- Closes the battery bay under a 350 g two-wheeled robot, and catches the robot when it rears back on a hard start.
- Datum: floor under the axle's middle; y rearward, z up; mm.
- Belly: flat at z 11, out to radius 36.7. Opening 31 wide from y −29.5; the bay behind it ends at y 16.5.
- Front slot: 18 wide, z 9 to 13, reaching y −32.5.
- M3 thread in the belly at y 23, pointing down.
- The arch between the feet, ahead of the opening, has its roof at z 7.4.
- A foam pad, 24 x 9, sits at y −21.5 under a 50 g battery.
- Tyres are 65 across; the soles end at y −26. Tyres must stay 1.5 proud of any line from soles to this part.
- Load: the robot's weight, 3.5 N, sliding on a smooth floor.
- Opened several times a day, tool needed; 200 a year.

One plate does both jobs: the door runs out behind the belly into a tail with a skid. As the skid wears, a new door renews it.

The plate is 3.6 mm thick, so it lies flush with the arch roof. A tongue 17.5 mm wide hooks into the front slot, which leaves a single screw to undo.

The skid has a 5 mm radius and hangs 5.5 mm above the floor at y 50. The robot rocks back about 6 degrees, and the tyres stay 5.5 x 26 / 76 = 1.9 mm proud. The skid sits 13 mm behind the belly's edge, where the tail is 21 mm wide, so the full weight stresses it by about 1 MPa.

It is PLA, printed solid with the inner face down. The tongue shares that face, the skid points up, and neither needs support. Bending then runs along the layers, the strong way.

CAD program (FreeCAD, mm):

```python
"""Battery door."""

import FreeCAD as App
import Part
from FreeCAD import Vector

WALL = 2
FIT = 0.25  # a side, where one print slips into another
EDGE = 0.4  # chamfer along the seams
LEAD_IN = 0.6
BODY_BOTTOM = 11
ARCH_H = 7.4
BOLT_CLEAR = 3.4
BOLT_HEAD_D = 5.6
BATTERY_W = 30
BATTERY_T = 15
BATTERY_Y, BATTERY_PLAY = -21.5, 0.5
SLEEVE_W = BATTERY_W + 2 * BATTERY_PLAY
SLEEVE_FRONT = BATTERY_Y - BATTERY_T / 2 - BATTERY_PLAY
BAY_REAR = 16.5
DOOR_T, TONGUE_W, TONGUE_L = BODY_BOTTOM - ARCH_H, 17.5, 2.5
DOOR_SCREW_Y = 23
TAIL_W, TAIL_END, TAIL_CORNER = 11, 56.5, 5.5
SKID_Y, SKID_R, SKID_LIFT = 50, 5, 5.5


def prism(points, direction):
    return Part.Face(Part.makePolygon(points + points[:1])).extrude(direction)


half, underside = SLEEVE_W / 2 - FIT, BODY_BOTTOM - DOOR_T
right = [(half, SLEEVE_FRONT + FIT), (half, BAY_REAR + WALL), (TAIL_W / 2, TAIL_END)]
plan = right + [(-x, y) for x, y in reversed(right)]
door = prism([Vector(x, y, underside) for x, y in plan], Vector(0, 0, DOOR_T))
corners = [e for e in door.Edges if e.BoundBox.ZLength > DOOR_T / 2 and e.CenterOfMass.y > BAY_REAR]
door = door.makeFillet(TAIL_CORNER, corners)
door = door.makeChamfer(LEAD_IN, [e for e in door.Edges if abs(e.CenterOfMass.z - underside) < 0.01])
door = door.makeChamfer(EDGE, [e for e in door.Edges if abs(e.CenterOfMass.z - BODY_BOTTOM) < 0.01])

# the tongue hooks over a ledge in the web between the feet
tip, low = SLEEVE_FRONT - TONGUE_L, BODY_BOTTOM - WALL
profile = [(tip + LEAD_IN, low), (BATTERY_Y, low), (BATTERY_Y, BODY_BOTTOM), (tip, BODY_BOTTOM), (tip, low + LEAD_IN)]
tongue = prism([Vector(-TONGUE_W / 2, y, z) for y, z in profile], Vector(TONGUE_W, 0, 0))

skid = Part.makeSphere(SKID_R, Vector(0, SKID_Y, SKID_LIFT + SKID_R), Vector(0, 0, 1), -90, 0, 360)
door = door.fuse(tongue).fuse(skid).removeSplitter()

screw = Vector(0, DOOR_SCREW_Y, underside)
door = door.cut(Part.makeCylinder(BOLT_HEAD_D / 2 + FIT, DOOR_T - WALL, screw))
door = door.cut(Part.makeCylinder(BOLT_CLEAR / 2, 2 * DOOR_T, screw))

result = door.removeSplitter()
Part.show(result)
```
